Design the link between a ball nut and the table it drives, for 30 slides a year. It passes 2,300 N either way along the screw, and 3,000 N at stall.

Datum: the screw's axis, at the face where the nut's flange seats. The nut's body is 40 in diameter and reaches 41 back from there. Six M6 screws come through its flange on a 51 circle, at -7.5, 37.5, 127.5, 172.5, 217.5 and 307.5 degrees, anticlockwise from the right as seen from behind. The 25 mm screw runs on behind.

The table has a recess 64 wide, from 25 ahead of the datum to 85 behind, with its floor 29 above the axis. Allow a 0.5 shim there. Four M8 screws come down on 34 x 42, centred 45 behind the datum, and reach 12 into your part. The table has sockets for two 6 mm dowels at x = ±17, also 45 behind.

Guide blocks stand 65 apart, and the bed's cover strips lie 29.2 below the axis.

A block of 6061-T6 bar, 63 wide, 75 long and 56.5 high, fills the room without touching: 1 mm to each guide block and 0.5 to each side wall of the recess. Its underside is 1.2 above the strips, so it can't roll far before the table is fitted.

The nut's body sits in a 40 H7 bore, 42 deep, which narrows to 28 for the screw. Bore and flange face are milled in one set-up, because a tilted nut would bind.

Thrust leaves through two dowels pressed into the top. At stall each carries 1,500 N, or 53 MPa in shear. The four M8 screws clamp, and keep the housing from tilting: 3,000 x 28.5 / 51 = 1.7 kN on the front pair, against 19 kN of preload.

The two front M8 threads are 14.5 deep and run out into the bore. Their screws reach 12, and the bore is at least 13.3 down there, so they stay clear of the nut. Between the rear pair's drilled holes and the screw's passage, 3 mm of metal remains. The housing is anodised, with fits and threads masked.

The model, in build123d:

```python
"""Nut housing. The nut's flange seats on z = 0. y is up, and z runs back along the screw's axis."""

import math
from build123d import *

EDGE = 0.5  # chamfer on plates and at the mouths of holes
DRILL_POINT = 140
PITCH = {2.5: 0.45, 4: 0.7, 5: 0.8, 6: 1, 8: 1.25}  # ISO 261 coarse threads
DOWEL_DEPTH = 11
DOWEL_TIGHT = 5.98
DOWEL_DRILL = 5.8
GRID = 45
BASE_H = GRID
PLATE_H = 60
AXIS_Z = BASE_H + PLATE_H / 2
SEAT_DEPTH = 1.5
RAIL_Z = BASE_H - SEAT_DEPTH
BLOCK_H = 36
RISER_T = 16.5
RISER_Z = RAIL_Z + BLOCK_H
TABLE_Z = RISER_Z + RISER_T
RECESS_DEPTH = 8
NUT_D = 40
NUT_L = 51
NUT_FLANGE_T = 10
NUT_CIRCLE = 51
NUT_ANGLES, NUT_THREAD = (0, 45, 135, 180, 225, 315), 12
NUT_TURN = -7.5  # it leaves a way of 20 between the bed and a guide block, for a grease gun to reach the nut's nipple
HOUSING_PITCH = (34, 42)
HOUSING_W, HOUSING_L = 63, 75
HOUSING_BELOW = 28  # close over the slot strips, which keep it nearly upright until the table is on
SHIM_T = 0.5  # nominal: made up to the measured gap within 0.02, it brings the nut level with the bearings
HOUSING_ABOVE = TABLE_Z + RECESS_DEPTH - SHIM_T - AXIS_Z
HOUSING_FACE = 45  # from the carriage's middle to the nut's flange
HOUSING_SEAT, HOUSING_THREAD = NUT_L - NUT_FLANGE_T + 1, 14.5
PASSAGE_D = 28  # where the screw runs through the housing
SIDES = (-1, 1)


def corners(pitch, about=(0, 0)):
    return [(about[0] + i * pitch[0] / 2, about[1] + j * pitch[1] / 2) for i, j in ((-1, -1), (1, -1), (1, 1), (-1, 1))]


def on_circle(diameter, angle):
    return diameter / 2 * math.cos(math.radians(angle)), diameter / 2 * math.sin(math.radians(angle))


NUT_HOLES = [on_circle(NUT_CIRCLE, angle + NUT_TURN) for angle in NUT_ANGLES]
HOUSING_HOLES = corners(HOUSING_PITCH)
HOUSING_DOWELS = [(side * HOUSING_PITCH[0] / 2, 0) for side in SIDES]  # they pass the thrust into the carriage


def turned(*outline):
    """The solid that an outline of (radius, z) sweeps about z."""
    with BuildPart() as body:
        with BuildSketch(Plane.XZ):
            with BuildLine():
                Polyline(*outline, close=True)
            make_face()
        revolve(axis=Axis.Z)
    return body.part


def stepped_hole(*steps, lead_in=EDGE, point=False):
    """A hole down from z = 0 in steps of (diameter, depth), with a chamfered mouth."""
    mouth = steps[0][0] / 2
    outline, top = [(0, 0), (mouth + lead_in, 0)] if lead_in else [(0, 0)], lead_in
    for diameter, depth in steps:
        outline += [(diameter / 2, -top), (diameter / 2, -depth)]
        top = depth
    cone = steps[-1][0] / 2 / math.tan(math.radians(DRILL_POINT / 2)) if point else 0
    return turned(*outline, (0, -top - cone))


def tap_drill(size, depth):
    """Diameter and depth of the core hole under a thread."""
    return round(size - PITCH[size], 1), depth + 3 * PITCH[size]


def tapped_hole(size, depth):
    return stepped_hole((size, depth), tap_drill(size, depth), lead_in=0, point=True)


def dowel_hole(diameter=DOWEL_TIGHT, depth=DOWEL_DEPTH):
    return stepped_hole((diameter, depth), (DOWEL_DRILL, depth + 1), point=True)


def plate_outline(width, height):
    with BuildSketch() as outline:
        Rectangle(width, height)
        chamfer(outline.vertices(), EDGE)
    return outline.sketch


def slab(outline, thickness):
    """A plate from z = 0 with all its edges chamfered."""
    with BuildPart() as plate:
        extrude(outline, amount=thickness, dir=(0, 0, 1))
        levels = plate.edges().group_by(Axis.Z)
        chamfer(levels[0] + levels[-1], EDGE)
    return plate.part


def from_above(x, y, z):
    """Place of a hole or screw that enters a piece on the screw's axis from above."""
    return Location((x, y, z), (-90, 0, 0))


def from_behind(x, y, z):
    """Place of a hole or screw that enters along +z."""
    return Location((x, y, z), (180, 0, 0))


with BuildPart() as housing:
    with Locations(from_above(0, -HOUSING_BELOW, HOUSING_L / 2)):
        add(slab(plate_outline(HOUSING_W, HOUSING_L), HOUSING_BELOW + HOUSING_ABOVE))
    with Locations(from_behind(0, 0, 0)):  # H7 pilot of the nut's body
        add(stepped_hole((NUT_D, HOUSING_SEAT), (PASSAGE_D, HOUSING_L)), mode=Mode.SUBTRACT)
    with Locations(*[from_behind(x, y, 0) for x, y in NUT_HOLES]):
        add(tapped_hole(6, NUT_THREAD), mode=Mode.SUBTRACT)
    with Locations(*[from_above(x, HOUSING_ABOVE, HOUSING_FACE - y) for x, y in HOUSING_HOLES]):  # two run out into the bore; their screws end short of it
        add(tapped_hole(8, HOUSING_THREAD), mode=Mode.SUBTRACT)
    with Locations(*[from_above(x, HOUSING_ABOVE, HOUSING_FACE - y) for x, y in HOUSING_DOWELS]):
        add(dowel_hole(), mode=Mode.SUBTRACT)

result = housing.part
```
